The top of a hydrogen drone needs a weather cover over its gas cylinders, batteries and electronics. Datum: centre of the deck's top face, z up, y toward the rear.

- The deck is an eight-sided plate: sides at x = ±278, ends at y = ±304, slanted faces 332 mm from the centre, square to lines at 60° to the x axis.
- Two cylinders, 180 mm in diameter, lie along y at x = ±92, with their axes at z = 54. The strap buckles between them, at y = ±140, reach z = 146.3.
- Filling nipples reach y = -281 at z = 58, and the cylinders' hand wheels y = -262 at z = 84. Batteries with their straps reach x = ±266 at z = 63.
- Four upright lugs have M4 threads at x = ±90, z = 8. Their outer faces are at y = ±301.
- Leaked hydrogen must escape at the highest point, toward both ends. A rain-shedding mesh of 104 x 44 mm, 0.3 mm thick, is available for each end.
- Sun, rain, air to 35 °C; removed for each filling and service.
- 60 a year.

At 60 a year a large, thin shell suits vacuum forming over one raised tool. ASA stands sun and rain without paint. I start from 3 mm sheet and count on 2 mm after drawing.

The skirt follows the deck's eight sides and leans in by 3 degrees, so the shell lifts off its tool. Higher up, the ends and slants fall back in rounded shoulders, outside the nipples, hand wheels and batteries. The top is flat at 150 mm, so its inside is at 148 mm. The mesh reaches over the buckles and leaves 1.4 mm above them. That gap is small, and the first cover must be checked there.

The lower edge stops 0.5 mm above the deck. Four 4.5 mm holes in the end faces meet the lugs' threads, so the screws go in from outside.

For leaked gas there are twenty 8 mm holes in the flat top, ten near each end, about 1,000 mm² in all. Each group lies within one mesh, stuck on from inside.

CAD program (CadQuery, mm):

```python
"""Cover."""

import math
import cadquery as cq

ARMS = 6
ARM_ANGLES = [360 / ARMS * k for k in range(ARMS)]
CLEAR = {3: 3.4, 4: 4.5, 5: 5.5, 6: 6.6}  # clearance holes, ISO 273
FRAME_END = 304
END_TABS = (-90, 90)
LUG_HOLE_Z = 8
COVER_WALL = 2
COVER_DRAFT = 3
COVER_GAP = 0.5
COVER_ROWS = [(-38, 280, 306, 334, 30), (46, 275.5, 301.5, 329.5, 30), (98, 273, 263, 303, 30), (116, 240, 249, 285, 30),
              (131, 168, 238, 262, 28), (148, 140, 225, 245, 24), (152, 84, 175, 179, 16)]
COVER_TOP = 150
VENT_D = 8
VENT_Y = 160
VENTS = [(x, side * VENT_Y + y) for side in (1, -1) for x in (-40, -20, 0, 20, 40) for y in (-10, 10)]
TRIM = 800  # side of the blocks that trim the cover


def polar(radius, angle, across=0):
    c, s = math.cos(math.radians(angle)), math.sin(math.radians(angle))
    return radius * c - across * s, radius * s + across * c


def octagon(side, end, corner):
    """Corners of an eight-sided plan like the deck's; the slanted faces are square to lines at 60 degrees to x."""
    c, s = polar(1, ARM_ANGLES[1])
    x, y = (corner - s * end) / c, (corner - c * side) / s
    return [(side, y), (x, end), (-x, end), (-side, y), (-side, -y), (-x, -end), (x, -end), (side, -y)]


def blended(rows, count, passes=3, cut=0.25):
    """Rows at even steps along the given ones, with their creases rounded."""
    for _ in range(passes):
        inner = [tuple(u + (v - u) * f for u, v in zip(a, b)) for a, b in zip(rows, rows[1:]) for f in (cut, 1 - cut)]
        rows, cut = [rows[0], *inner, rows[-1]], 0.25
    steps = [math.dist(a, b) for a, b in zip(rows, rows[1:])]
    out = []
    for i in range(count):
        run, k = i * sum(steps) / (count - 1), 0
        while k < len(steps) - 1 and run > steps[k]:
            run, k = run - steps[k], k + 1
        out.append(tuple(u + (v - u) * run / steps[k] for u, v in zip(rows[k], rows[k + 1])))
    return out


def cover_body(wall=0):
    """The untrimmed cover's outside, or with a wall the room in it."""
    rows = blended(COVER_ROWS, 35, cut=0.12)
    sections = []
    for k, (z, *faces, radius) in enumerate(rows):
        low, high = rows[max(k - 1, 0)], rows[min(k + 1, len(rows) - 1)]
        slopes = [math.atan2(high[0] - low[0], a - b) for a, b in zip(low[1:4], high[1:4])]
        points = octagon(*[face - wall * math.tan(slope / 2) for face, slope in zip(faces, slopes)])
        outline = cq.Wire.makePolygon([cq.Vector(x, y, 0) for x, y in points], close=True)
        plan = cq.Face.makeFromWires(outline)
        section = plan.fillet2D(radius - wall, plan.Vertices()).outerWire()
        sections.append(section.moved(cq.Location(cq.Vector(0, 0, z - wall))))
    below_top = cq.Workplane().box(TRIM, TRIM, 2 * (COVER_TOP - wall))
    return cq.Workplane(obj=cq.Solid.makeLoft(sections)).intersect(below_top)


COVER_LEAN = math.tan(math.radians(COVER_DRAFT))
COVER_SCREW_Y = FRAME_END - LUG_HOLE_Z * COVER_LEAN


def make_cover():
    below_gap = cq.Workplane(origin=(0, 0, COVER_GAP)).rect(TRIM, TRIM).extrude(-100)
    cover = cover_body().cut(cover_body(COVER_WALL)).cut(below_gap)
    vents = (
        cq.Workplane(origin=(0, 0, COVER_TOP))
        .pushPoints(VENTS)
        .circle(VENT_D / 2)
        .extrude(2 * COVER_WALL, both=True)
    )
    cover = cover.cut(vents)
    for side in (-1, 1):
        screws = (
            cq.Workplane("XZ", origin=(0, side * COVER_SCREW_Y, 0))
            .pushPoints([(x, LUG_HOLE_Z) for x in END_TABS])
            .circle(CLEAR[4] / 2)
            .extrude(2 * COVER_WALL, both=True)
        )
        cover = cover.cut(screws)
    return cover


result = make_cover()
```
